- Top half of the body of a 113 g folding quadcopter. It carries four arms and the control board.
- Datum: centre plane x = 0, floor z = 0, nose at y = -66 mm.
- The arms turn about upright axes at x = ±23.8. Front: y = -30.2, roots from z = 37.1 to 45.3. Rear: y = 33, roots from 19.3 to 26.5. Their bores widen from 4.0 mm below to 4.16 above.
- The lower shell has a socket 3.9 mm wide and 0.7 deep on each axis, with rims at z = 37.0 and 19.2. It also joins at x = ±8, y = -59.2, z = 39.
- Control board: top face at z = 44.8, holes at x = ±10.5, y = 8 and -26.
- Battery: 32 mm wide, top at z = 42.2, slides in from the tail.
- Power button: 10.4 mm across, at y = 1.7. Its tongue is glued to the shell at y = 18, with its top at z = 50.15.
- The shell also presses a 4 mm foam pad on the board's barometer at x = -7.5, y = 2.5, and holds the radio's aerial at x = 3.6, z = 47.2, and the rear motors' leads at x = ±18.4. Headlights shine out at x = ±16.6, y = -51, and a grille closes the nose up to z = 41.65.
- A landing puts 5 N on an arm, 75 mm from its axis.
- 200,000 a year, for dry use.

The arms and board go in from below, so I make the shell an open ABS moulding, 1.05 mm thick, with every post and boss along the pull.

Each arm turns on a post 3.8 mm across at its tip. Its 0.6° of draft matches the taper of the arm's bore, so the play stays at 0.18 mm in front and 0.20 mm at the rear over the whole root. The tip enters the lower shell's socket and takes a screw from below, which supports the post at both ends. Crossed ribs end 0.1 mm over the root and keep it down. It is the post that keeps it from tipping: the front bore binds on it at 1.3°, before the root's flat faces meet ribs and seat at 1.8°.

If the post alone took the landing, it would see half of 5 x 75 N mm on a modulus of 5.3 mm³, or 35 MPa. That is close to the 40 MPa or so at which ABS yields, and the root's flat faces share it only as the post gives, so it needs a test.

Four 3.5 mm bosses end at z = 44.8 and hold the board level. Ramped ribs lead the battery in under 0.25 mm of headroom.

CAD program (CadQuery, mm):

```python
"""Upper shell."""

import math
import cadquery as cq

WALL = 1.0
SHELL_WALL = 1.05
DRAFT, RIB_DRAFT = 1.0, 0.6
PILOT = 1.4
BOSS_D = 3.5


class Arm:
    def __init__(self, pivot_y, floor, root_top):
        self.pivot_y, self.floor, self.root_top = pivot_y, floor, root_top


FRONT = Arm(pivot_y=-30.2, floor=34.3, root_top=11)
REAR = Arm(pivot_y=33, floor=16.5, root_top=10)
PIVOT_X = 23.8
ROOT_FLOOR = 2.8
POST_D = 3.8
END_PLAY = 0.1
SEAM_Z, BROW_Z, WING_Z, HULL_DRAFT = 26.8, 41.7, 46.6, 0.02
HULL = [  # half the rim, nose to tail: x, y; the shoulder starts at z, and has run in by so much at z
    (0, -65.8, 40.4, 4.6, 48.1), (8, -64.7, 40.4, 4.8, 47.9), (15.5, -61, 40.2, 5.5, 47.8), (21.8, -54.4, 40.2, 6.4, 48.6),
    (25.9, -46.4, 41, 7, 49.9), (28.1, -38, 42.4, 7, 51), (29.4, -29, 43.5, 6.2, 51.7), (29.3, -21, 44, 6, 52),
    (27.8, -14.5, 44, 6.4, 52.3), (24.6, -9.5, 44, 6, 52.3), (22.2, -3.5, 43, 5.6, 52.2), (21.9, 5, 42, 5.2, 51.8),
    (21.9, 16, 42, 4.8, 51), (21.8, 27, 42, 4, 50), (21.5, 37, 42.5, 3.4, 49.2), (20.9, 45, 43.5, 2.8, 48.6),
    (19.2, 50.4, 44.5, 2.2, 48.3), (14.5, 52.9, 45, 2, 48.6), (7.5, 53.8, 45, 2, 49), (0, 54, 45, 2, 49.2)]
SHOULDER_POWER = 2.3
DECK = [(-72, 45.8), (-61, 48.6), (-50, 50.8), (-38, 52.4), (-24, 53.4), (-10, 53.5), (2, 52.9), (14, 52), (26, 51), (38, 50), (48, 49.6), (60, 49.6)]
DECK_CROWN = 0.0035  # the deck falls by this times x squared
BONNET, BONNET_Z, BONNET_SINK = [(7, -51.2), (15.6, -20), (15.6, -12)], 50, [(-58, -0.6), (-52, 0.5), (-46, 0.9), (-34, 0.6), (-22, 0.1), (-8, -0.6)]
PANEL_LINE, BROW_LINE, LINE_W, LINE_DEPTH = [(15.2, -51.8), (23.5, -23.2), (15.3, -2)], ((13.1, -56.2), (0, -60.9)), 0.6, 0.3
BUMPER_Y, BUMPER_R, BUMPER_CREASE = -65.9, 22.5, (0.5, 44.2)  # the crease: set back, height
SCOOP, SCOOP_FLOOR = [(15.2, -1, 0.5), (26, 4), (26, 30), (17.5, 31.2, 2), (13.8, 24.5, 1)], 47.4
SCOOP_VANE, VANE_SIZE = [(17.6, 16.5), (15.7, 26), (18.4, 27.6)], (1.3, 1.2)
SPOILER, SPOILER_FLOOR, SPOILER_NOTCH = [(10, 40.8, 1), (13.2, 44.2, 0.6), (6, 46.2, 20)], 48.3, [(6.4, 47.6, 0.4), (5.4, 50, 0.4)]
REAR_WINDOW, REAR_WINDOW_SINK = [(10, 17), (5.8, 33)], [(12, -1.6), (16, -1), (19.5, -0.1), (23, 1.1), (27, 0.8), (31, 0.05), (37, -1.2)]
FIN, FIN_WIDTH = [(23.5, -1.3), (32.5, 2.3), (34, -0.15)], 2.4  # toe, crest and heel: y, height over the deck
LAMP_WINDOW = [(24.3, -43), (15.4, -51.3), (13.2, -53.6, 3), (12.9, -55.9), (20, -50.4), (20.3, -52.8), (17.2, -56.7, 32), (13, -59.9), (13.7, -60.8), (18.1, -57.5, 36), (22, -52.7)]
KNUCKLE, KNUCKLE_TOP, KNUCKLE_EDGE = [(18, 19.5), (29.3, 28, 2), (29.3, 38.4, 2), (18, 45)], ((21.5, 34.3), (29.3, 30.6)), 1.4
BUTTON_Y = 1.7
BUTTON_D = 10.4
BUTTON_PLAY = 0.25
TONGUE_Z = (49, 50.15)
TONGUE_PEG_Y = 18
PEG_D = 1.8
NOSE_SCREW, NOSE_SEAT_Z = (8, -59.2), 39
GUIDE_Y, GUIDE_Z, GUIDE_X, GUIDE_RAMP = 14, 36, 9, (10, 5.5)  # ramps that lead the battery in: over it, at the sides
CLIP_X, CLIP_Y, CLIP_SLOT = 18.4, -1.5, (1, 2.4)  # slots that hold the rear motors' leads beside the battery
JAW_Y = (-49, -43.6)
SKIRT_Y = -4.2
PACK_HALF = 16
PACK_Z = (28.2, 42.2)
PACK_PLAY = 0.2
PACK_HEADROOM = 0.25
BOARD_T = 0.8
FLIGHT_AT = (0, -9, 44)
FLIGHT_HOLES = [(10.5, 17), (10.5, -17)]
BAROMETER_AT = (-7.5, 11.5)
RADIO_PAD = (3.6, 18.6)
RADIO_Z = 47.2
RADIO_CLIP_Y = 34
FOAM_H = 4
FOAM_SQUEEZE = 0.12


def tan(degrees):
    return math.tan(math.radians(degrees))


def polar(r, degrees, at=(0, 0)):
    return at[0] + r * math.cos(math.radians(degrees)), at[1] + r * math.sin(math.radians(degrees))


def outline(corners, inset=0.0, z=0.0):
    """A closed outline through corners (x, y) or (x, y, radius), set in by inset."""
    if sum(a[0] * b[1] - a[1] * b[0] for a, b in zip(corners, corners[1:] + corners[:1])) < 0:
        corners = corners[::-1]
    points, bends = [cq.Vector(c[0], c[1], z) for c in corners], []
    for k, corner in enumerate(corners):
        a, b = (points[k] - points[k - 1]).normalized(), (points[(k + 1) % len(points)] - points[k]).normalized()
        turn = math.atan2(a.cross(b).z, a.dot(b))
        tip = points[k] + cq.Vector(-a.y - b.y, a.x + b.x, 0) * (inset / (1 + a.dot(b)))
        reach = max(corner[2] - inset * math.copysign(1, turn), 0.15) * math.tan(abs(turn) / 2) if len(corner) > 2 else 0
        bends.append((tip - a * reach, a, tip + b * reach, reach))
    edges = []
    for (start, way, end, reach), following in zip(bends, bends[1:] + bends[:1]):
        edges += [cq.Edge.makeTangentArc(start, way, end)] if reach else []
        edges.append(cq.Edge.makeLine(end, following[0]))
    return cq.Wire.assembleEdges(edges)


def tiers(corners, levels):
    """A solid ruled through one outline at several (z, inset)."""
    return cq.Solid.makeLoft([outline(corners, inset, z) for z, inset in levels], True)


def prism(corners, z0, z1, draft=0.0, inset=0.0):
    """An outline from z0 to z1; with draft it narrows toward z1."""
    if not draft:
        return cq.Solid.extrudeLinear(cq.Face.makeFromWires(outline(corners, inset, z0)), cq.Vector(0, 0, z1 - z0))
    return tiers(corners, [(z0, inset), (z1, inset + abs(z1 - z0) * tan(draft))])


def along_x(corners, x0=-200, x1=200, inset=0.0):
    """A (y, z) outline drawn along X."""
    return prism(corners, x0, x1, inset=inset).moved(cq.Plane.named("YZ").location)


def along_y(corners, y0=-200, y1=200, inset=0.0):
    """An (x, z) outline drawn along Y."""
    return prism(corners, -y0, -y1, inset=inset).moved(cq.Plane.named("XZ").location)


def rect(x0, x1, y0, y1, r=0.0):
    return [(x, y, r) if r else (x, y) for x, y in ((x0, y0), (x1, y0), (x1, y1), (x0, y1))]


def strip(a, b, width):
    """The outline of a bar from a to b."""
    side = cq.Vector(a[1] - b[1], b[0] - a[0], 0).normalized() * (width / 2)
    return [(p[0] + s * side.x, p[1] + s * side.y) for p, s in ((a, -1), (b, -1), (b, 1), (a, 1))]


def whole(half):
    """An outline that is symmetric in X, from its half."""
    return half + [(-c[0], *c[1:]) for c in half[::-1] if c[0]]


def peg(at, d, z0, z1, draft=0.0):
    """A round post, d across at z0; with draft it narrows toward z1."""
    base, way, high = cq.Vector(at[0], at[1], z0), cq.Vector(0, 0, z1 - z0), abs(z1 - z0)
    return cq.Solid.makeCone(d / 2, d / 2 - high * tan(draft), high, base, way) if draft else cq.Solid.makeCylinder(d / 2, high, base, way)


def turned(profile, at=(0, 0)):
    """An (r, z) outline turned about an upright axis."""
    return cq.Workplane("XZ", origin=(at[0], at[1], 0)).polyline(profile).close().revolve(360, (0, 0, 0), (0, 1, 0)).solids().val()


def bore(at, d, mouth, floor, lead=0.25, draft=0.0):
    """A hole from mouth to floor, with a lead-in."""
    way = math.copysign(1, floor - mouth)
    return turned([(0, mouth - way * 0.05), (d / 2 + lead + 0.05, mouth - way * 0.05), (d / 2, mouth + way * lead), (d / 2 - abs(floor - mouth) * tan(draft), floor), (0, floor)], at)


def pilot(at, mouth, floor):
    """The cored hole that a screw forms its thread in."""
    return bore(at, PILOT, mouth, floor, draft=RIB_DRAFT)


def both(*solids):
    """Features of the left side, and their mirror images."""
    return [s for solid in solids for s in (solid, solid.mirror("YZ"))]


def pair(at):
    return [(at[0], at[1]), (-at[0], at[1])]


def one(shape):
    (solid,) = shape.Solids()
    return solid


def group(solids):
    """Several solids on one stack."""
    return cq.Workplane("XY").newObject(solids)


def pivot(arm):
    return PIVOT_X, arm.pivot_y


def shoulder(row, z, inset):
    """How far the hull, or a surface inset inside it, has run in from its rim at height z."""
    def run(z):
        part = max(z - row[2], 0) / (row[4] - row[2])
        return (z - BROW_Z if row[1] < SKIRT_Y - 10 else z - SEAM_Z) * HULL_DRAFT + row[3] * (part ** SHOULDER_POWER if part < 1 else 1 + 0.8 * math.tanh(SHOULDER_POWER * (part - 1) / 0.8))
    return max(run(z + inset * math.sin(k * math.pi / 60)) + inset * math.cos(k * math.pi / 60) for k in range(30))


def hull(inset):
    rim = [cq.Vector(r[0], r[1], 0) for r in HULL]
    ways = [cq.Vector(1, 0, 0), *((b - a).normalized() for a, b in zip(rim, rim[2:])), cq.Vector(-1, 0, 0)]
    run = [sum((b - a).Length for a, b in zip(rim[:k], rim[1:k + 1])) for k in range(len(rim))]
    sections = []
    for z in range(25, 56, 2):
        points = [p + cq.Vector(-w.y, w.x, 0) * shoulder(r, z, inset) + cq.Vector(0, 0, z) for p, w, r in zip(rim, ways, HULL)]
        half = cq.Edge.makeSpline(points, tangents=[ways[0] * 0.9, ways[-1] * 0.9], parameters=run, scale=False)
        sections.append(cq.Wire.assembleEdges([half, half.mirror("YZ")]))
    return cq.Solid.makeLoft(sections)


def deck_z(y):
    (y0, z0), (y1, z1) = next(p for p in zip(DECK, DECK[1:]) if p[1][0] >= y)
    return z0 + (z1 - z0) * (y - y0) / (y1 - y0)


def crowned(line, drop, half=34, floor=20):
    """All that lies under a crowned roof through a (y, z) centre line."""
    fall = DECK_CROWN * half ** 2
    sections = []
    for y, z in line:
        left, top, right = cq.Vector(-half, y, z - drop - fall), cq.Vector(0, y, z - drop + fall), cq.Vector(half, y, z - drop - fall)
        under = [right, cq.Vector(half, y, floor), cq.Vector(-half, y, floor), left]
        sections.append(cq.Wire.assembleEdges([cq.Edge.makeBezier([left, top, right]), *(cq.Edge.makeLine(a, b) for a, b in zip(under, under[1:]))]))
    return cq.Solid.makeLoft(sections)


def decked_hull(inset):
    """The hull under its deck, or a surface inset inside it."""
    return one(hull(inset).intersect(crowned(DECK, inset)).clean())


def knuckle(inset):
    """The hood over a rear arm's root."""
    (x0, z0), (x1, z1) = KNUCKLE_TOP
    slope = (z1 - z0) / (x1 - x0)
    roof = along_y([(10, 20), (35, 20), (35, z0 + (35 - x0) * slope), (x0 - 1, z0 - slope), (10, z0 - slope)], inset=inset)
    plan = [(KNUCKLE[0][0] - 2 * inset, KNUCKLE[0][1] - 1.5 * inset), *KNUCKLE[1:3], (KNUCKLE[3][0] - 2 * inset, KNUCKLE[3][1] + 1.2 * inset)]
    hood = one(prism(plan, 25.5, 37, 2, inset).intersect(roof).clean())
    if inset:
        return hood

    def on_rim(edge):
        return min(v.Z for v in edge.Vertices()) > SEAM_Z and max(v.X for v in edge.Vertices()) > x0 - 0.5

    def across_top(edge):
        return edge.positionAt(0.5).z > z0 and abs(edge.tangentAt(0.5).x) > 0.5

    return cq.Workplane(obj=hood).edges().filter(lambda e: on_rim(e) or across_top(e)).fillet(KNUCKLE_EDGE).solids().val()


def bumper():
    """The band over the grille, up to its crease."""
    back, z = BUMPER_CREASE
    band = turned([(BUMPER_R - 6, BROW_Z - 0.6), (BUMPER_R, BROW_Z - 0.6), (BUMPER_R - back, z), (BUMPER_R - 6, z + (6 - back) * tan(38))], (0, BUMPER_Y + BUMPER_R))
    return band.intersect(prism(rect(-30, 30, -70, -52), 30, 56))


def canopy(inset):
    """The upper shell's outside with bonnet, rear window, scoops and spoiler slot, or a surface inset inside it."""
    solid = decked_hull(inset).fuse(*both(knuckle(inset)))
    sunk = lambda line: crowned([(y, deck_z(y) - sink) for y, sink in line], inset, half=30, floor=30)
    bonnet = tiers(whole(BONNET), [(BONNET_Z + up, -up - inset * 1.4) for up in (-3, 5)]).cut(sunk(BONNET_SINK)).clean()
    window = prism(whole(REAR_WINDOW), 48, 56, -8, -inset).cut(sunk(REAR_WINDOW_SINK)).clean()
    scoop = prism(SCOOP, SCOOP_FLOOR - inset, 56, -8, -inset)
    return one(solid.cut(bonnet, window, *both(scoop), prism(whole(SPOILER), SPOILER_FLOOR - inset, 56, -8, -inset)))


def upper_trim():
    """All that lies under the upper shell's rim, and the battery's door."""
    side = [(-90, 0), (-90, BROW_Z), (JAW_Y[1] - 0.4, BROW_Z), (JAW_Y[1] + 0.4, WING_Z), (SKIRT_Y - 1, WING_Z), (SKIRT_Y, SEAM_Z), (90, SEAM_Z), (90, 0)]
    door = prism(rect(-PACK_HALF - PACK_PLAY, PACK_HALF + PACK_PLAY, SPOILER_NOTCH[0][1], 95), PACK_Z[1] + PACK_HEADROOM, 20, -DRAFT)
    return one(along_x(side).fuse(door))


def fin():
    sections = []
    for (y, high), half in zip(FIN, (0.4, FIN_WIDTH / 2, FIN_WIDTH * 0.4)):
        sections.append(cq.Wire.makePolygon([cq.Vector(x, y, deck_z(y) + z) for x, z in ((-half - 0.4, -1.6), (half + 0.4, -1.6), (0.3, high), (-0.3, high))], close=True))
    return cq.Solid.makeLoft(sections, True)


def button_peg(inset, z0, z1):
    return peg((0, BUTTON_Y), BUTTON_D - 2 * inset, z0, z1, DRAFT)


def line_band(points, width=LINE_W):
    """The outline of a panel line through points."""
    p = [cq.Vector(x, y, 0) for x, y in points]
    ways = [(b - a).normalized() for a, b in zip(p, p[1:])]
    sides = [cq.Vector(-a.y - b.y, a.x + b.x, 0) * (width / 2 / (1 + a.dot(b))) for a, b in zip(ways[:1] + ways, ways + ways[-1:])]
    return [(q + s).toTuple()[:2] for q, s in zip(p, sides)] + [(q - s).toTuple()[:2] for q, s in zip(p[::-1], sides[::-1])]


def brow_line(z0, z1):
    """An arc from one headlight to the other."""
    (x, y), (_, middle) = BROW_LINE
    r = (x ** 2 + (y - middle) ** 2) / (2 * (y - middle))
    return turned(rect(r - LINE_W / 2, r + LINE_W / 2, z0, z1), (0, middle + r)).intersect(prism(rect(-x, x, -70, middle + r), z0, z1))


def lead_slot(x, y, z):
    """A slot in a rib's free edge that leads are pushed up into"""
    half, deep = CLIP_SLOT[0] / 2, CLIP_SLOT[1]
    return along_y([(x - half - 0.35, z - 0.1), (x + half + 0.35, z - 0.1), (x + half, z + 0.5), (x + half, z + deep), (x - half, z + deep), (x - half, z + 0.5)], y - 4, y + 4)


def flight_holes():
    return [(FLIGHT_AT[0] + x, FLIGHT_AT[1] + y) for hole in FLIGHT_HOLES for x, y in pair(hole)]


def seat_z(arm):
    """The lower shell's face that an arm's root turns on."""
    return arm.floor + ROOT_FLOOR - END_PLAY


POST_SOCKET = 0.7
BOARD_TOP = FLIGHT_AT[2] + BOARD_T
FOAM_AT, FOAM_Z = (BAROMETER_AT[0], FLIGHT_AT[1] + BAROMETER_AT[1]), BOARD_TOP


def pivot_post(arm):
    """The post that an arm turns on, with ribs that end over its root"""
    (x, y), r, tip, over = pivot(arm), POST_D / 2, seat_z(arm) - POST_SOCKET, arm.floor + arm.root_top + END_PLAY
    post = turned([(0, tip), (r - 0.3, tip), (r, tip + 0.3), (r + 19 * tan(RIB_DRAFT), tip + 19), (0, tip + 19)], (x, y))
    return one(post.fuse(*(prism(strip(polar(3.6, a, (x, y)), polar(-3.6, a, (x, y)), WALL), over, tip + 18.5, -RIB_DRAFT) for a in (45, 135))))


def make_upper_shell():
    inside, up = [], 56
    mid_wall = canopy(SHELL_WALL / 2)
    rear_room = knuckle(SHELL_WALL / 2).fuse(peg(pivot(REAR), 6, 10, SEAM_Z + 1))
    posts = both(one(pivot_post(FRONT).intersect(mid_wall)), one(pivot_post(REAR).intersect(rear_room)))
    inside += [peg(at, BOSS_D, NOSE_SEAT_Z, up, -RIB_DRAFT) for at in pair(NOSE_SCREW)]
    inside += [peg(at, BOSS_D, BOARD_TOP, up, -RIB_DRAFT) for at in flight_holes()]
    edge, top, (run, rise) = PACK_HALF + PACK_PLAY + SHELL_WALL / 2, PACK_Z[1] + PACK_HEADROOM, GUIDE_RAMP
    ramp = along_x([(GUIDE_Y - 2, top), (GUIDE_Y + 1, top, 4), (GUIDE_Y + 1 + run, top + rise), (GUIDE_Y + 1 + run, up), (GUIDE_Y - 2, up)])
    over = prism(rect(GUIDE_X - SHELL_WALL / 2, GUIDE_X + SHELL_WALL / 2, GUIDE_Y - 1.5, GUIDE_Y + run), top - 0.1, up, -RIB_DRAFT).intersect(ramp)
    beside = prism(line_band([(edge, GUIDE_Y - 1.5), (edge, GUIDE_Y), (edge + rise, GUIDE_Y + run)], SHELL_WALL), GUIDE_Z, up, -RIB_DRAFT).cut(lead_slot(CLIP_X, GUIDE_Y + 3, GUIDE_Z))
    clip = prism(rect(PACK_HALF + 2 * PACK_PLAY, 24, CLIP_Y - 0.6, CLIP_Y + 0.6), GUIDE_Z, up, -RIB_DRAFT).cut(lead_slot(CLIP_X, CLIP_Y, GUIDE_Z))
    inside += both(one(over), one(beside), one(clip))
    x, z = RADIO_PAD[0], RADIO_Z + 0.4 - CLIP_SLOT[1]  # and a clip for the aerial
    inside.append(one(prism(rect(x - 2.2, x + 2.2, RADIO_CLIP_Y - 0.6, RADIO_CLIP_Y + 0.6), z, up, -RIB_DRAFT).cut(lead_slot(x, RADIO_CLIP_Y, z))))
    inside.append(one(peg((0, TONGUE_PEG_Y), BOSS_D, TONGUE_Z[1], up).fuse(peg((0, TONGUE_PEG_Y), PEG_D, TONGUE_Z[0] - 0.8, TONGUE_Z[1] + 0.3))))
    inside.append(one(peg(FOAM_AT, BOSS_D, FOAM_Z + FOAM_H * (1 - FOAM_SQUEEZE), up, -DRAFT).cut(peg(FOAM_AT, PILOT, FOAM_Z, up + 1))))
    inside = [s for solid in inside for s in solid.intersect(mid_wall).Solids()]
    lines = both(prism(line_band(PANEL_LINE), 44, up)) + [brow_line(44, up), prism(whole(SPOILER_NOTCH), 44, up)]
    line_floor = decked_hull(LINE_DEPTH)
    vane = prism(line_band(SCOOP_VANE, VANE_SIZE[0]), SCOOP_FLOOR - 0.3, SCOOP_FLOOR + VANE_SIZE[1], 5)
    return (
        cq.Workplane(obj=canopy(0))
        .clean()
        .cut(group([s for line in lines for s in line.cut(line_floor).Solids()]))
        .union(group([fin(), *bumper().Solids(), *both(vane)]))
        .cut(group([canopy(SHELL_WALL)]))
        .cut(group([upper_trim()]))
        .union(group(posts + inside))
        .cut(group([*both(prism(LAMP_WINDOW, 40, up)), button_peg(-BUTTON_PLAY - 0.05, up, 49.5)]))
        .cut(group([pilot(at, seat_z(arm) - POST_SOCKET, seat_z(arm) + 9) for arm in (FRONT, REAR) for at in pair(pivot(arm))]))
        .cut(group([pilot(at, NOSE_SEAT_Z, NOSE_SEAT_Z + 6) for at in pair(NOSE_SCREW)]))
        .cut(group([pilot(at, BOARD_TOP, BOARD_TOP + 5.6) for at in flight_holes()]))
    )


result = make_upper_shell()
```
